Inside the shank cuff of an exoskeleton, a pad spreads the drive's push over the wearer's lower leg: 171 N for long spells and up to 427 N for a moment, from the front or the back. The cuff is a U whose lining face is about 299 mm long from tip to tip, with curves of 58.5 and 69.5 mm radius joined by a flat of 42 mm; it is 128 mm high at the middle and tapers to 76 mm at the tips, and its raised rim, 8 mm wide, is to stay free. The lining face is no closed wall: it is the crests of five ribs that run round the U, each 4 mm wide and 15 mm from the next, middle to middle, so they cover only the middle 64 mm of its height. At the sides the wall lies about 4 mm behind them. The pad gets sweaty, must come off for washing, and 100 are needed a year.

The cuff bends in one direction only, so a flat sheet can line it. The pad is cut from 4 mm foam on a 2 mm polypropylene sheet and pressed into the U, with the sheet against the ribs, where hook and loop holds it until it is washed. Foam and loop tape are glued to the sheet over a primer, without which polypropylene hardly takes glue. No mould is needed.

Laid flat, it is about 279 mm long along its middle: in the bend the sheet keeps that length, and the foam is squeezed a little shorter. That leaves 8 mm of rim free at each tip. It is 112 mm high in the middle, again 8 mm inside each edge, and follows the cuff's taper down to about 53 mm at the ends. The ends are rounded, so no corner digs into the calf or lifts.

A push from one side lands on roughly 80 x 90 mm of pad: spread evenly, 171 N / 7,200 mm² is 24 kPa. Bare foam doesn't spread it so: it gives way between the ribs, and their crests, 5 x 4 x 80 = 1,600 mm², press with up to 107 kPa, or 267 kPa at 427 N. That is why the foam lies on a sheet, which bridges the ribs; together they are 6 mm thick, and the model shows them as one body, since they are glued together. The sheet is strained most where the push lands above and below the outer ribs, up to (90 - 64) / 2 = 13 mm past them. At 427 N it carries 59 kPa there: 0.059 x 13² / 2 = 5.0 N mm per mm of width, or 6 x 5.0 / 2² = 7.5 MPa, where polypropylene yields at about 30. A 1 mm sheet would reach that yield. Bending to the cuff's tighter curve stretches the 2 mm sheet by 1 / 57.5 = 1.7%, which polypropylene stands. Whether 24 kPa stays comfortable for hours has to be tried on wearers.

The model, in build123d:

```python
"""Shank pad."""

import math
from build123d import *

CUFF_WALL = 3.5
CUFF_FOAM, CUFF_SHEET = 4, 2  # the polypropylene sheet bridges the cuff's ribs
CUFF_RIB = 10
CUFF_RIM = 8
SHANK_CUFF = dict(at=-127, height=128, tip_height=76, posts=[(-65, 109, 4), (-12, 69, 65), (30, 80, 76), (96.5, 109, 4)],
                  keepers=[(0.15, 0.365), (0.59, 0.83)], buckle=(12, 147, 0), guides=[])


def lace(posts):
    """The taut path round posts (x, y, radius), turning left at a positive radius: steps of (start, heading, length, radius)."""
    runs = []
    for (xa, ya, ra), (xb, yb, rb) in zip(posts, posts[1:]):
        span = math.hypot(xb - xa, yb - ya)
        heading = math.atan2(yb - ya, xb - xa) - math.asin((rb - ra) / span)
        start = (xa + ra * math.sin(heading), ya - ra * math.cos(heading))
        runs.append((start, heading, math.sqrt(span ** 2 - (rb - ra) ** 2), 0))
    steps = runs[:1]
    for (_, _, radius), run in zip(posts[1:], runs[1:]):
        heading = steps[-1][1]
        sweep = (run[1] - heading) * math.copysign(1, radius) % math.tau
        steps += [(spot(steps[-1:], steps[-1][2])[0], heading, sweep * abs(radius), radius), run]
    return steps


def path_length(steps):
    return sum(step[2] for step in steps)


def spot(steps, s, out=0):
    """Point and heading at s along a path, moved out to its right."""
    for k, ((x, y), heading, length, radius) in enumerate(steps):
        if s <= length or k == len(steps) - 1:
            break
        s -= length
    if radius:
        turn = heading + s / radius
        x, y, heading = x + radius * (math.sin(turn) - math.sin(heading)), y - radius * (math.cos(turn) - math.cos(heading)), turn
    else:
        x, y = x + s * math.cos(heading), y + s * math.sin(heading)
    return (x + out * math.sin(heading), y - out * math.cos(heading)), heading


def stretch(steps, start, end):
    """The part of a path between two lengths."""
    kept, at = [], 0
    for _, _, length, radius in steps:
        a, b = max(start, at), min(end, at + length)
        if b > a + 1e-6:
            kept.append((*spot(steps, a), b - a, radius))
        at += length
    return kept


def cuff_path(cuff):
    """The shell's outer face, from the front tip round to the rear one."""
    return lace(cuff["posts"])


def cuff_reach(cuff):
    steps = cuff_path(cuff)
    return min(spot(steps, s)[0][1] for s in (0, path_length(steps)))


def cuff_half_height(cuff, y):
    crest = 0.25 * cuff_reach(cuff)
    fall = max(y - crest, 0) / (cuff_reach(cuff) - crest)
    return cuff["height"] / 2 - (cuff["height"] - cuff["tip_height"]) / 2 * fall ** 2


def cuff_lining(cuff, depth):
    """The path so deep inside the ribs' crests."""
    first, *bows, last = [(x, y, r - CUFF_WALL - depth) for x, y, r in cuff["posts"]]
    return lace([first, *[(x, y + CUFF_RIB - 3, r - 3) for x, y, r in bows], last])


def cuff_pad_path(cuff):
    steps = cuff_lining(cuff, (CUFF_FOAM + CUFF_SHEET) / 2)
    return stretch(steps, CUFF_RIM, path_length(steps) - CUFF_RIM)


def cuff_pad_edge(cuff):
    steps = cuff_pad_path(cuff)
    whole = path_length(steps)
    return lambda f: cuff_half_height(cuff, spot(steps, f * whole)[0][1]) - CUFF_RIM - 9 * math.exp(-min(f, 1 - f) * whole / 7)


steps = cuff_pad_path(SHANK_CUFF)
thickness = CUFF_FOAM + CUFF_SHEET  # glued together, so drawn as one body; the sheet is the outer 2 mm
half_height = cuff_pad_edge(SHANK_CUFF)
count = 41

with BuildPart() as part:
    for k in range(count):
        f = (1 - math.cos(math.pi * k / (count - 1))) / 4 + k / (count - 1) / 2
        (x, y), heading = spot(steps, f * path_length(steps))
        with BuildSketch(Plane((x, y, 0), (-math.sin(heading), math.cos(heading), 0), (math.cos(heading), math.sin(heading), 0))):
            Rectangle(thickness, 2 * half_height(f))
    loft()

result = part.part
```
